- Job: carries one travel rail along the shorter module of a robot's floor track.
- Datum: outer end face, underside, rail centreline.
- Ends: a welded end plate at 0, a welded splice flange at 2981 mm.
- Below: cross members 203 mm wide, centred at 330, 1330 and 2330 mm, and a narrow tie at 2690 mm.
- On top: a rail seat 101.6 mm wide on the centreline. Welded cover supports begin 70 mm outboard of it and need about 40 mm of flat land.
- Inner side, on one of the two: a rack seat 31.75 mm high, centred 116 mm above the underside.
- Near the outer end a welded stop stands on top, and is pushed outward with 45 kN at 132 mm above the beam.
- Load: up to 60 kN from one rail block, anywhere along the beam.
- Indoors, clean room, painted with the track.
- Need: 60 a year.

The beam has to be stiff between supports 1 m apart and offer flat faces on the top and the side. A closed rectangular tube gives both with no welding of its own, so it is sawn to 2981 mm from 254 x 152.4 x 12.7 mm tube of S355 steel.

- Width: half of 254 mm is 127 mm, which leaves 57 mm for the cover supports outboard of their 70 mm line, 38 mm of it flat, about what they need.
- Height: the rack seat's upper edge lies 132 mm above the underside, still on the flat of the side wall, which ends at 133 mm.
- Strength: 60 kN in the middle of a 1 m span gives 15 kN m. On a section modulus of about 452,000 mm³ that is 33 MPa, with a sag of about 0.2 mm.
- Top wall: the rail stands midway between the side walls, so its load also bends the 12.7 mm wall across. Rail and seat spread 60 kN over some 300 mm of length, which puts 100 N/mm on each edge of the seat, 70 mm from the middle of the side wall. That makes 100 x 70 = 7,000 N mm per mm of length, shared between the seat's edge and the tube's corner. The side wall is no thicker than the top and turns with it, so the corner takes only about 30% and the seat's edge about 4,900. On 26.9 mm³ per mm that is about 180 MPa, and the rail sinks by a further 0.1 to 0.2 mm.

The top wall sets both the thickness and the steel. S355 yields at 355 MPa, which leaves a reserve of about 2.0, where 1.5 is usual. Mild steel yields at 235 MPa and would leave only 1.3. A 9.5 mm wall spreads the load a little further, over some 350 mm, but still has about 4,200 N mm per mm at the seat's edge. On 15.1 mm³ per mm that is about 280 MPa: in mild steel it would bend for good along the seat, and S355 would give only 1.3.

The long beams past the splice carry the same rail and load, so their designer is asked for the same tube.

An I-beam would carry the load too, but its side has no flat face out at the flange edge for the rack. The tube has no holes, because everything is welded to it.

The part in CadQuery (millimetres):

```python
"""Short beam."""

import cadquery as cq

HEAVY = 19.05
TRACK_END = 4050
SPLICE_X = -1050
BEAM = (254, 152.4, 12.7)  # S355: the rail bends the top wall across, midway between the sides
SHORT_BEAM = TRACK_END + SPLICE_X - HEAVY


def tube(size, length):
    """A rectangular tube along x, about its middle."""
    w, h, wall = size
    outer = cq.Workplane("YZ").rect(w, h).extrude(length / 2, both=True).edges("|X").fillet(1.5 * wall)
    inner = (
        cq.Workplane("YZ")
        .rect(w - 2 * wall, h - 2 * wall)
        .extrude(length / 2, both=True)
        .edges("|X")
        .fillet(wall / 2)
    )
    return outer.cut(inner)


result = tube(BEAM, SHORT_BEAM)
```
